The head of this nutcracker is also its anvil: a nut is pressed up against its underside with 220 N, 21 mm ahead of centre. Datum is the centre of that underside.

It is glued on a body whose top is 50 mm across and split by a 20 mm slot running front to back. Two 6 × 35 mm dowels, 17 mm to each side and 10 mm forward, go half into each piece. The jaw closes to 0.5 mm below the underside, and its heel swings as close behind. On top sits a hat with a flat base 56 mm across, on a central 8 × 30 mm dowel, half in each. A nose with a flat back, 16.5 mm high and 6.5 mm thick, is glued to the face, its lower end 20 mm up. A rifle barrel passes at the left front, 29.8 mm from the axis. Dry rooms; 20,000 a year.

Turned pine with upright grain meets the nut with end grain, which resists denting far better than side grain. The underside is faced flat for glue, bite and the jaw's clearance.

The head pries about the rear edge of the body's top, 23 mm behind centre. The dowels therefore carry 220 × 44 / 33 = 293 N, or 147 N each, on 330 mm² of glue: 0.44 MPa. Their holes are 6.1 mm across and 18 mm deep.

The profile starts at 50 mm to match the body, swells to 58 mm at the cheeks, 15 mm up, and narrows to 51 mm at the top, 44 mm up. The cheeks clear the barrel by 0.8 mm. The hat's hole, 8.1 × 15.5 mm, ends 10.5 mm above the neck holes.

A flat for the nose, only 0.25 mm deep and leaning back 6 degrees with the face, gives the glue a plane without leaving a wide scar.

The part in CadQuery (millimetres):

```python
"""Head."""

import math

import cadquery as cq

GLUE, END_PLAY = 0.1, 0.5  # room for glue round a tenon or dowel, and under its end
NECK_D = 50
DOWEL_D, DOWEL_L, NECK_X, NECK_Y = 6, 35, 17, -10  # DIN 68150 dowels in the neck
HEAD_L, HEAD_D, HEAD_TOP_D, CHEEK_Z = 44, 58, 51, 15
NOSE_Y, NOSE_Z, NOSE_SLOPE = 28.9, 20, 6
HAT_DOWEL_D, HAT_DOWEL_L = 8, 30  # DIN 68150 dowel
NECK_DOWELS = [(-NECK_X, NECK_Y), (NECK_X, NECK_Y)]
DOWEL_HOLE, DOWEL_DEPTH = DOWEL_D + GLUE, DOWEL_L / 2 + END_PLAY
HAT_HOLE, HAT_DEPTH = HAT_DOWEL_D + GLUE, HAT_DOWEL_L / 2 + END_PLAY


def arc_point(cheek, end):
    """Point at half height on the arc that leaves the cheek upright and runs to end."""
    dx, dz = cheek[0] - end[0], end[1] - cheek[1]
    radius = (dx**2 + dz**2) / (2 * dx)
    return cheek[0] - radius + math.sqrt(radius**2 - (dz / 2) ** 2), cheek[1] + dz / 2


def head_profile():
    neck, cheek, brow = (NECK_D / 2, 0), (HEAD_D / 2, CHEEK_Z), (HEAD_TOP_D / 2, HEAD_L)
    return (
        cq.Workplane("XZ")
        .lineTo(*neck)
        .threePointArc(arc_point(cheek, neck), cheek)
        .threePointArc(arc_point(cheek, brow), brow)
        .lineTo(0, HEAD_L)
        .close()
    )


head = head_profile().revolve(360, (0, 0, 0), (0, 1, 0))

# glue flat under the nose
nose_cut = (
    cq.Workplane("XZ")
    .rect(2 * HEAD_D, 2 * HEAD_D)
    .extrude(HEAD_D)
    .rotate((0, 0, 0), (1, 0, 0), -NOSE_SLOPE)
    .translate((0, -NOSE_Y, NOSE_Z))
)
head = head.cut(nose_cut)

neck_holes = cq.Workplane("XY").pushPoints(NECK_DOWELS).circle(DOWEL_HOLE / 2).extrude(DOWEL_DEPTH)
head = head.cut(neck_holes)

head = head.faces(">Z").workplane(origin=(0, 0, HEAD_L)).hole(HAT_HOLE, HAT_DEPTH)

result = head
```
